Design the closing piece at the far end of a chair actuator, which also fixes that end to the chair. Datum: your face toward the moving slider, on the lead screw's axis; depths run away from the slider, z is up.

- Chair: a plate at z -27, with two 5 mm screws coming up at x ±34, depth 5.
- Track and the channel below it: 33 mm wide, z -13.5 to 22.5, ending at depth 8. Between them a slot on each side, z -2.5 to 3, must stay open for the slider's arms. The track has ports for 3.5 mm tapping screws at x ±13, z 6.5.
- Lead screw: a 10 mm journal, ending at depth 10.5, turning at 105 rpm.
- Lead: its sleeve has a neck 6.5 x 6 mm and 2.5 long, with a 10 x 9 x 2.5 mm flange inside, centred at x 9.5, z 17. A switch strip in the track can carry a tongue to block it.

The screw's thrust doesn't reach you. Loads are the unit's weight, tugs on the lead and, should a limit switch fail, the slider's push of about 5.6 kN; repeated stalls needn't be survived. Depth up to 20 mm, width up to 90. Dry rooms, 60,000 a year.

Four neighbours meet here, and moulding in PA6-GF30 serves them all with one part. It is 14 mm deep with 2.5 mm walls, except beside the track, where they are 4.3 mm thick and set the cooling time.

A socket takes track and channel, and bosses inside stop the track at depth 8. Two screws through the back enter the track's ports, with their heads in counterbores 3.3 mm deep. In a stall each would take up to 2.8 kN, which is to be tested. The journal runs in a plain greased pocket, 10.2 mm wide at its narrow end. It only centres the screw, so a bearing would add cost for nothing. The pocket's floor stays 1 mm behind the journal's end.

Wings spread the cap to 78 mm for the chair's screws. Each has a boss with a tapered pilot hole, 12 mm deep from below, which one slide in the mould forms. The rest of the wings is cored to keep the walls even.

The lead's flange enters a window beside its final place, then slides across until the neck sits in a slot. Square shoulders there resist pull and twist. Once the window is blocked, the sleeve can't slide back.

The model, in CadQuery:

```python
"""End cap. Its origin is on the screw's axis, in the face that looks toward the slider."""

import math
import cadquery as cq

DRAFT = 0.5
FIT = 0.1  # a side, where one moulding locates another
INSIDE_R = 0.8
WALL = 2.5
RIB = 2
TRACK_Y = (68.5, 545)  # both ends sit in sockets
TRACK_W, TRACK_TOP_Z, TRACK_EDGE_Z, TRACK_R = 33, 22.5, 3, 4
PORT_X = 13
PORT_Z = 6.5
TROUGH_Z, TROUGH_BEVEL = (-13.5, -2.5), 6.5
RAIL_WALL = 1.2
LINER_WALL = 1
PORT_CLEAR_D = 4
CAP_Y = (537, 551)
CAP_W, CAP_TOP_Z, CAP_BOTTOM_Z, CAP_R = 42, 25, -27, 3
WING_W, WING_TOP_Z, WING_R = 78, -12, 10
FIXING_X, FIXING_Y, FIXING_D, FIXING_L = 34, 542, 4.2, 12  # for 5 mm screws from the chair's frame
PORT_SINK_D, PORT_SINK_DEPTH, PORT_BOSS_D = 7.2, 3.3, 10.6
JOURNAL_BOSS_D, JOURNAL_BORE = 15, 10.2
CARRIER_STOP_X, CARRIER_STOP_H = -8, 5
GROMMET = (9.5, 17)
GROMMET_NECK, GROMMET_FLANGE = (6.5, 6), (10, 9, 2.5)  # both are square, against twist
KEYHOLE_PLAY = 0.2  # round the flange, in the window by which it enters
KEYHOLE_X = GROMMET[0] - (GROMMET_NECK[0] + GROMMET_FLANGE[0]) / 2 - KEYHOLE_PLAY
SIDES = (-1, 1)
PORTS = [(side * PORT_X, PORT_Z) for side in SIDES]


def across(y):
    """A plane square to the track at depth y, seen from the slider: a negative amount extrudes deeper, away from the slider."""
    return cq.Workplane("XZ", origin=(0, y, 0))


def span(x0, x1, y0, y1, radius=0, grow=0):
    """A rectangle between its edges, grown on every side."""
    sketch = (
        cq.Sketch()
        .push([((x0 + x1) / 2, (y0 + y1) / 2)])
        .rect(abs(x1 - x0) + 2 * grow, abs(y1 - y0) + 2 * grow)
        .reset()
    )
    if radius:
        sketch = sketch.vertices().fillet(radius).reset()
    return sketch


def flare(length):
    """What mould draft adds to each side over a length."""
    return length * math.tan(math.radians(DRAFT))


def track_envelope(grow=0):
    """Round track and lower rail together."""
    half, bottom, top = TRACK_W / 2 + grow, TROUGH_Z[0] - grow, TRACK_TOP_Z + grow
    bevel = TROUGH_BEVEL + grow * (2 - math.sqrt(2))
    return (
        cq.Sketch()
        .polygon([
            (-half, top),
            (-half, bottom + bevel),
            (-half + bevel, bottom),
            (half - bevel, bottom),
            (half, bottom + bevel),
            (half, top),
            (-half, top),
        ])
        .vertices(">Y")
        .fillet(TRACK_R + grow)
        .reset()
    )


def cap_outline():
    body, wing = CAP_W / 2, WING_W / 2
    return (
        cq.Sketch()
        .polygon([
            (-wing, CAP_BOTTOM_Z),
            (wing, CAP_BOTTOM_Z),
            (wing, WING_TOP_Z),
            (body, WING_TOP_Z),
            (body, CAP_TOP_Z),
            (-body, CAP_TOP_Z),
            (-body, WING_TOP_Z),
            (-wing, WING_TOP_Z),
            (-wing, CAP_BOTTOM_Z),
        ])
        .vertices(cq.selectors.BoxSelector((-body - 1, WING_TOP_Z - 1, -1), (body + 1, WING_TOP_Z + 1, 1)))
        .fillet(WING_R)
        .reset()
        .vertices(">Y")
        .fillet(CAP_R)
        .reset()
        .vertices("<X or >X")
        .fillet(1)
        .reset()
    )


def wing_core():
    """The pocket between the track's socket and a fixing boss."""
    x0, x1 = TRACK_W / 3 + RIB / 2, FIXING_X - FIXING_D / 2 - WALL
    z0, z1 = CAP_BOTTOM_Z + WALL, WING_TOP_Z + WALL
    bevel = TRACK_W / 2 - TROUGH_Z[0] - TROUGH_BEVEL + WALL * math.sqrt(2)  # x - z along the socket's bevelled wall
    return (
        cq.Sketch()
        .polygon([(x0, z0), (x1, z0), (x1, z1), (z1 + bevel, z1), (x0, x0 - bevel), (x0, z0)])
        .push([(CAP_W / 2 + WING_R, WING_TOP_Z + WING_R)])
        .circle(WING_R + WALL, mode="s")
        .reset()
        .vertices()
        .fillet(INSIDE_R)
        .reset()
    )


depth, stop = CAP_Y[1] - CAP_Y[0], TRACK_Y[1] - CAP_Y[0]
floor, fixing_y = depth - WALL, FIXING_Y - CAP_Y[0]

cap = across(0).placeSketch(cap_outline()).extrude(-depth, taper=DRAFT)
cap = cap.faces(">Y").edges().fillet(0.8)

# takes the ends of track and lower rail; two spacers keep the slots between them open
socket = across(0).placeSketch(track_envelope(FIT + flare(floor))).extrude(-floor, taper=DRAFT)
spacer = (
    across(floor)
    .placeSketch(span(TRACK_W / 2 - RAIL_WALL - LINER_WALL, TRACK_W, TROUGH_Z[1] + FIT, TRACK_EDGE_Z - FIT))
    .extrude(floor, taper=DRAFT)
)
cap = cap.cut(socket.cut(spacer).cut(spacer.mirror("YZ")))

# the wings are cored round their fixing bosses
for core in (
    span(RIB / 2, TRACK_W / 3 - RIB / 2, CAP_BOTTOM_Z + WALL, TROUGH_Z[0] - WALL, INSIDE_R),
    wing_core(),
    span(TRACK_W / 2 - 0.7, CAP_W / 2 - RIB, TROUGH_Z[1] + 1.4, TRACK_EDGE_Z - 1.4, INSIDE_R),
):
    pocket = across(0).placeSketch(core).extrude(-floor, taper=1)
    cap = cap.cut(pocket).cut(pocket.mirror("YZ"))

pocket = (
    across(depth)
    .placeSketch(span(FIXING_X - FIXING_D / 2, WING_W / 2 - WALL, CAP_BOTTOM_Z + WALL, WING_TOP_Z - WALL, 1))
    .extrude(depth - fixing_y - FIXING_D / 2 - WALL, taper=DRAFT)
)
cap = cap.cut(pocket).cut(pocket.mirror("YZ"))

# stops for the track and the switch carrier, and the pocket in which the screw's end runs
root = floor + 0.5
stop_h, journal_h = root - stop, root - 1
cap = cap.union(across(root).pushPoints(PORTS).circle(PORT_BOSS_D / 2 + flare(stop_h)).extrude(stop_h, taper=DRAFT))
for rib in (
    span(-RIB / 2, RIB / 2, TROUGH_Z[0] - 1, 0, grow=flare(stop_h)),
    span(
        CARRIER_STOP_X - RIB / 2,
        CARRIER_STOP_X + RIB / 2,
        TRACK_TOP_Z - CARRIER_STOP_H,
        TRACK_TOP_Z + 1,
        grow=flare(stop_h),
    ),
):
    cap = cap.union(across(root).placeSketch(rib).extrude(stop_h, taper=DRAFT))
cap = cap.union(across(root).circle(JOURNAL_BOSS_D / 2 + flare(journal_h)).extrude(journal_h, taper=DRAFT))

mouth, deeper = cq.Vector(0, 1, 0), cq.Vector(0, 1, 0)
cap = cap.cut(cq.Workplane(obj=cq.Solid.makeCone(JOURNAL_BORE / 2 + 0.11, JOURNAL_BORE / 2, floor - 1, mouth, deeper)))
cap = cap.cut(cq.Workplane(obj=cq.Solid.makeCone(JOURNAL_BORE / 2 + 0.7, JOURNAL_BORE / 2, 0.7, mouth, deeper)))

cap = cap.cut(across(depth).pushPoints(PORTS).circle(PORT_SINK_D / 2).extrude(PORT_SINK_DEPTH))
cap = cap.cut(across(depth).pushPoints(PORTS).circle(PORT_CLEAR_D / 2).extrude(depth - stop))

# keyhole: the grommet's flange enters by the window, and its neck slides into the slot
window_w, window_h = GROMMET_FLANGE[0] + 2 * KEYHOLE_PLAY, GROMMET_FLANGE[1] + 2 * KEYHOLE_PLAY
for opening in (
    span(
        KEYHOLE_X - window_w / 2,
        KEYHOLE_X + window_w / 2,
        GROMMET[1] - window_h / 2,
        GROMMET[1] + window_h / 2,
        INSIDE_R,
    ),
    span(
        KEYHOLE_X,
        GROMMET[0] + GROMMET_NECK[0] / 2,
        GROMMET[1] - GROMMET_NECK[1] / 2,
        GROMMET[1] + GROMMET_NECK[1] / 2,
        1,
    ),
):
    cap = cap.cut(across(depth).placeSketch(opening).extrude(WALL))

for side in SIDES:
    fixing = cq.Solid.makeCone(
        FIXING_D / 2 + 0.1,
        FIXING_D / 2 - 0.12,
        FIXING_L,
        cq.Vector(side * FIXING_X, fixing_y, CAP_BOTTOM_Z),
        cq.Vector(0, 0, 1),
    )
    cap = cap.cut(cq.Workplane(obj=fixing))

result = cap
```
